The fingertip touches this piece: the metal front of one key on an outdoor keypad.
- Slides in a square bore, 11.93 mm across at its narrowest, with corner radii of about 2.2 mm; 0.1 to 0.25 mm of clearance a side
- Front stands 1.2 mm proud of the face at rest and moves in 1.5 mm; the bore begins 0.1 mm behind the face
- A plastic stem fills it from behind, and the two must not part when someone prises at the key
- No sharp or raw edge in reach
- 150 N push, backed by the stem
- Rain, sun, −10 to +50 °C
- Under 2 g, and matched to a brushed stainless face
- 240,000 a year

At 240,000 a year a pressed cup is the natural way to a metal key. It is 0.4 mm brushed 316 sheet, weighs about 0.8 g and leaves the 150 N to the stem.

The cup is 11.6 mm square, which gives 0.16 mm a side in the narrowest part of the bore. Its corners are 2 mm and its front edge 1.2 mm, soft to the finger and easy to draw. The skirt is 4.2 mm deep, so its trimmed rim sits 3 mm behind the face even at rest, out of reach.

Each side of the skirt has a slot 4 × 1 mm. The stem is moulded into the cup and fills all four, which locks the two together without glue. The slots are centred 2.7 mm from the front, clear of the bent edge, and leave a 1 mm band of steel behind them.

The part in FreeCAD (millimetres):

```python
"""Key cap, drawn face down: z = 0 is its front, 1.2 mm ahead of the keypad's face at rest, and z runs to the back."""

import FreeCAD as App
import Part
from FreeCAD import Vector

CAP = 11.6
CAP_R = 2
CAP_EDGE_R = 1.2
CAP_SHEET = 0.4
CAP_HIGH = 4.2
LUG_W = 4
LUG_H = 1
LUG_R = 0.3
LUG_Z = 2.7


def make_tray(width, height, corner_r, edge_r, deep):
    """The solid that a drawn cup encloses, with its bottom on z = 0."""
    tray = Part.makeBox(width, height, deep, Vector(-width / 2, -height / 2, 0))
    uprights = [e for e in tray.Edges if e.BoundBox.ZLength > deep / 2]
    tray = tray.makeFillet(corner_r, uprights)
    bottom = min(tray.Faces, key=lambda f: f.CenterOfMass.z)
    return tray.makeFillet(edge_r, bottom.Edges)


def make_lugs():
    """Four slots in the cap's skirt, which the plastic stem fills and so locks the cap on"""
    bar = Part.makeBox(
        LUG_W, CAP, LUG_H, Vector(-LUG_W / 2, -CAP / 2, LUG_Z - LUG_H / 2)
    )
    long_edges = [e for e in bar.Edges if e.BoundBox.YLength > CAP / 2]
    bar = bar.makeFillet(LUG_R, long_edges)
    return bar.fuse(bar.rotated(Vector(0, 0, 0), Vector(0, 0, 1), 90))


tray = make_tray(CAP, CAP, CAP_R, CAP_EDGE_R, CAP_HIGH)
back = max(tray.Faces, key=lambda f: f.CenterOfMass.z)
cap = tray.makeThickness([back], -CAP_SHEET, 1e-4, True).cut(make_lugs())

result = cap
Part.show(result)
```
